Behind the radiator of an outdoor generator set, hot air and exhaust noise fill a closed chamber. This part is the chamber's right-hand wall and the corner post beside the removable end panel.
- Datum: outer corner at the wall's foot; x across the end, y along the side, z up to 1,300.
- The side ends at y 700, the post at x 165. Foam 48 thick has to lie flush inside.
- Skid and roof: M8, 27 behind the skin, at y 100, 270, 440 and at x 125; positions scatter by 4 along y.
- Door frame at y 700: M8 at x 27, z 82.5 ±40 and 1,217.5 ±40.
- The door's seal lands on a face at x 48, y 700 to 724, between the door frame's sill and header, each 165 high.
- Door, 16 kg and 644 wide: hinges at z 328 and 972, M8 at y 677 (±39) and 665, into tapped plates behind.
- The end panel's cleat is welded on at x 165, y 2 to 36.
- 300 a year.

This wall has to keep noise in, so it has no openings except bolt holes and the folds' reliefs, 4 to 5 mm wide at the corners of foot and top. The reliefs are to be filled with sealant once the wall is up. It is laser-cut from 2 mm DC01 and folded, which needs no special tool at 300 a year.

One sheet forms the 700 mm side and the 165 mm post. All its rims are about 50 mm deep, which makes the thin skin stiff and lets 48 mm of foam end level with them. The post's return is also 50 mm: the cleat reaches 36 mm in, so its whole leg has metal behind it.

Top and foot have slots of 18 × 10 mm, long way along the side. An M8 bolt can shift 5 mm either way in them, which covers the 4 mm of scatter.

The open door pulls on its upper hinge with 157 × 322 / 644 = 79 N. That is little for three M8 screws in tapped plates, so the skin needs only 9 mm holes there. A 24 mm lip past the door edge gives the seal its face.

The part in CadQuery (millimetres):

```python
"""Right discharge panel."""

import math
import cadquery as cq

WALL_H = 1300
CLEAR = {4: 4.5, 5: 5.5, 6: 6.6, 8: 9, 10: 11, 12: 13.5}  # clearance holes, ISO 273 medium
SKIN, WALL_D = 2, 50
BEND = 2 * SKIN  # outside radius of the canopy's folds
BOLT_IN = 27  # the panel bolts' line behind the skin
DISCHARGE_W = 700
CORNER_W = 165
RIM_SLOT = (18, 10)  # in the walls' top and foot, for the scatter of folds and welds
BEAM_W = 165
STOP_LIP = 24
DISCHARGE_BOLTS = (100, 270, 440)
CORNER_BOLT = 125
BUTT_BOLTS = (-40, 40)
HINGE_SCREWS = [(23, -39), (35, 0), (23, 39)]
HINGE_Y = 322
ARC_MID = SKIN * math.sqrt(0.5)  # from an inside fold's centre to the middle of its arc, along each axis


def flange(plane, length):
    """A flange along the foot, folded in from the skin and extruded from the plane."""
    return (
        plane.moveTo(WALL_D, 0)
        .lineTo(BEND, 0)
        .tangentArcPoint((-BEND, BEND))
        .lineTo(SKIN, BEND)
        .threePointArc((BEND - ARC_MID, BEND - ARC_MID), (BEND, SKIN))
        .lineTo(WALL_D, SKIN)
        .close()
        .extrude(length)
    )


# the side along y, the post along x
wall = (
    cq.Workplane("XY", origin=(0, 0, BEND))
    .moveTo(WALL_D - BEND, DISCHARGE_W)
    .lineTo(BEND, DISCHARGE_W)
    .tangentArcPoint((-BEND, -BEND))
    .lineTo(0, BEND)
    .tangentArcPoint((BEND, -BEND))
    .lineTo(CORNER_W - BEND, 0)
    .tangentArcPoint((BEND, BEND))
    .lineTo(CORNER_W, WALL_D)
    .lineTo(CORNER_W - SKIN, WALL_D)
    .lineTo(CORNER_W - SKIN, BEND)
    .tangentArcPoint((-SKIN, -SKIN))
    .lineTo(BEND, SKIN)
    .tangentArcPoint((-SKIN, SKIN))
    .lineTo(SKIN, DISCHARGE_W - BEND)
    .tangentArcPoint((SKIN, SKIN))
    .lineTo(WALL_D - BEND, DISCHARGE_W - SKIN)
    .close()
    .extrude(WALL_H - 2 * BEND)
)

door_stop = (
    cq.Workplane("XY", origin=(0, 0, BEAM_W + 1))
    .moveTo(WALL_D, DISCHARGE_W + STOP_LIP)
    .lineTo(WALL_D, DISCHARGE_W + SKIN)
    .tangentArcPoint((-BEND, -BEND))
    .lineTo(WALL_D - BEND, DISCHARGE_W)
    .threePointArc(
        (WALL_D - BEND + ARC_MID, DISCHARGE_W + SKIN - ARC_MID),
        (WALL_D - SKIN, DISCHARGE_W + SKIN),
    )
    .lineTo(WALL_D - SKIN, DISCHARGE_W + STOP_LIP)
    .close()
    .extrude(WALL_H - 2 * (BEAM_W + 1))
)

side_flange = flange(cq.Workplane("XZ", origin=(0, BEND, 0)), -(DISCHARGE_W - 2 * BEND))
end_flange = flange(cq.Workplane("YZ", origin=(BEND, 0, 0)), CORNER_W - 2 * BEND)

# parts the two lips that meet in one plane at the corner, along the diagonal
mitre = (
    cq.Workplane("XY")
    .polyline([
        (0, 0),
        (BEND + 1, 0),
        (BEND + 1, BEND),
        (WALL_D + 2, WALL_D + 1),
        (WALL_D + 1, WALL_D + 2),
        (BEND, BEND + 1),
        (0, BEND + 1),
    ])
    .close()
    .extrude(BEND)
)

rim_slots = (
    cq.Workplane("XY")
    .pushPoints([(CORNER_BOLT, BOLT_IN), *((BOLT_IN, y) for y in DISCHARGE_BOLTS)])
    .slot2D(*RIM_SLOT, angle=90)
    .extrude(SKIN)
)

foot = side_flange.union(end_flange).cut(mitre).cut(rim_slots)
top = foot.mirror("XY", (0, 0, WALL_H / 2))

butt_holes = (
    cq.Workplane("XZ", origin=(0, DISCHARGE_W, 0))
    .pushPoints([(BOLT_IN, z + dz) for z in (BEAM_W / 2, WALL_H - BEAM_W / 2) for dz in BUTT_BOLTS])
    .circle(CLEAR[8] / 2)
    .extrude(SKIN)
)

hinge_holes = (
    cq.Workplane("YZ")
    .pushPoints([(DISCHARGE_W - u, WALL_H / 2 + s * HINGE_Y + v) for s in (-1, 1) for u, v in HINGE_SCREWS])
    .circle(CLEAR[8] / 2)
    .extrude(SKIN)
)

result = wall.union(door_stop).union(foot).union(top).cut(butt_holes).cut(hinge_holes)
```
